You have the upper body of a cargo aeroplane's right outer wing panel, 930 mm from joint to tip cap. It carries the aileron. Keep it light; 30 a year. The finished wing is wrapped in tape.

Distances run back from the leading edge and out from the joint. To match the inner wing: chord 360 mm, flat underside, 12 mm nose radius, 44 mm high at 105 mm back, arcs of 238 and 640 mm radius, then a 12° straight to the trailing edge. Spars of 26.8 and 9.8 mm run at 105 and 200 mm back. Ribs and a 3 mm lower skin will follow your shape.

The aileron is 650 mm long, centred 518 mm out, hinged 276 mm back. Its four hinge points, 3.2 mm across, enter 10.25 mm above the underside, at 233, 423, 613 and 803 mm out. Their 19 mm legs start 1.6 mm ahead of the hinge line.

Foam that routes cleanly weighs about 150 kg/m³, so a solid panel would be far too heavy. The shell is routed from both sides: hollowed from below between 20 and 256 mm back, with a 4 mm roof. That removes about 7.5 litres, or 1.1 kg. The ribs and tape support the thin roof.

A step 3 mm deep, from 13 to 264 mm back, takes the lower skin flush and leaves glue ledges of 7 and 8 mm.

Behind the hollow an 18.4 mm web stays solid for the aileron. Its rear face lies where the hinge legs start. The 3.3 mm holes run right through it, so the legs have foam along almost their whole length.

The aileron's cut-out leaves 4 mm at each end, and its inner corners have a 5.5 mm radius for the cutter. Inboard of it, two windows of 83 x 62 mm go through the trailing part, where the tape alone can carry the surface.

CAD program (CadQuery, mm):

```python
"""Right shell."""

from math import radians, sin, sqrt, tan
import cadquery as cq

RIGHT = -1
HALF_SPAN = 1400
CHORD = 360
WING_T, CROWN_Y, LE_R, REAR_R, WING_WEDGE = 44, 105, 12, 640, 12
FRONT_R = ((CROWN_Y - LE_R) ** 2 + (WING_T - LE_R) ** 2 - LE_R**2) / (2 * (WING_T - 2 * LE_R))
STRAIGHT_Y = CROWN_Y + REAR_R * sin(radians(WING_WEDGE))
JOINT_X, TIP_X, TIP_CAP = 460, 1305, 10
ROOF, SKIN = 4, 3  # hollow, because the shop's foam is five times as dense as wing foam
BAY_Y, BAY_R, REBATE_Y = (20, 256), 9, (13, 264)
EDGE_WINDOW_Y = (272, 334)
EDGE_WEB = 8
OUTER_WINDOWS = (4, 186, 2)
HINGE_GAP = 1.6
HINGE_LEG = 19
HINGE_HOLE = 3.3
AILERON_X = 978
AILERON_Y = 276
AILERON = dict(length=650, thick=20.5, hinges=(-285, -95, 95, 285))


def box(x0, x1, y0, y1, z0, z1):
    return (
        cq.Workplane(origin=((x0 + x1) / 2, (y0 + y1) / 2, (z0 + z1) / 2))
        .box(abs(x1 - x0), abs(y1 - y0), abs(z1 - z0))
    )


def windows(y0, y1, x0, x1, count, r):
    """A row of lightening windows between x0 and x1, with a web at each side of each."""
    pitch = abs(x1 - x0) / count
    return (
        cq.Workplane(origin=((x0 + x1) / 2, (y0 + y1) / 2, 0))
        .rarray(pitch, 1, count, 1)
        .box(pitch - EDGE_WEB, y1 - y0, WING_T, centered=(True, True, False))
        .edges("|Z")
        .fillet(r)
    )


def skin_height(y, inset=0):
    radius = FRONT_R if y < CROWN_Y else REAR_R
    return WING_T - radius + sqrt((radius - inset) ** 2 - (y - CROWN_Y) ** 2)


def skin_point(y, inset=0):
    return (y, skin_height(y, inset))


def airfoil(x0, x1):
    nose, front = cq.Vector(LE_R, LE_R), cq.Vector(CROWN_Y, WING_T - FRONT_R)
    blend = nose + (nose - front).normalized() * LE_R
    straight = skin_point(STRAIGHT_Y)
    edge = straight[1] - (CHORD - STRAIGHT_Y) * tan(radians(WING_WEDGE))
    return (
        cq.Workplane("YZ", origin=(min(x0, x1), 0, 0))
        .moveTo(LE_R, 0)
        .lineTo(CHORD, 0)
        .lineTo(CHORD, edge)
        .lineTo(*straight)
        .threePointArc(skin_point((STRAIGHT_Y + CROWN_Y) / 2), (CROWN_Y, WING_T))
        .threePointArc(skin_point((CROWN_Y + blend.x) / 2), (blend.x, blend.y))
        .threePointArc((0, LE_R), (LE_R, 0))
        .close()
        .extrude(abs(x1 - x0))
    )


def bay(x0, x1):
    """The hollow under the wing's roof."""
    front, rear = BAY_Y
    return (
        cq.Workplane("YZ", origin=(min(x0, x1), 0, 0))
        .moveTo(front, 0)
        .lineTo(rear, 0)
        .lineTo(*skin_point(rear, ROOF))
        .threePointArc(skin_point((rear + CROWN_Y) / 2, ROOF), skin_point(CROWN_Y, ROOF))
        .threePointArc(skin_point((CROWN_Y + front) / 2, ROOF), skin_point(front, ROOF))
        .close()
        .extrude(abs(x1 - x0))
        .edges("|X")
        .filter(lambda e: e.Center().z > 1 and abs(e.Center().y - CROWN_Y) > 1)
        .fillet(BAY_R)
    )


def wing_shell(x0, x1):
    return airfoil(x0, x1).cut(bay(x0, x1)).cut(box(x0, x1, *REBATE_Y, 0, SKIN))


def aileron_hinges(side):
    """Where the hinge points enter an outer shell, whose origin is the panel joint."""
    return [(side * (AILERON_X - JOINT_X) + x, AILERON["thick"] / 2) for x in AILERON["hinges"]]


def aileron_notch(side):
    inboard, outboard = AILERON_X - AILERON["length"] / 2 - 4, TIP_X + (2 if side == RIGHT else 20)
    return (
        box(side * (inboard - JOINT_X), side * (outboard - JOINT_X), AILERON_Y - HINGE_GAP, CHORD + 10, 0, WING_T)
        .edges("|Z")
        .fillet(5.5)
    )


side = RIGHT
end = HALF_SPAN - TIP_CAP

start, stop, count = OUTER_WINDOWS
hinge_holes = (
    cq.Workplane("XZ", origin=(0, AILERON_Y - HINGE_GAP, 0))
    .pushPoints(aileron_hinges(side))
    .circle(HINGE_HOLE / 2)
    .extrude(HINGE_LEG + 2)
)

result = (
    wing_shell(0, side * (end - JOINT_X))
    .cut(aileron_notch(side))
    .cut(windows(*EDGE_WINDOW_Y, side * start, side * stop, count, 9))
    .cut(hinge_holes)
)
```
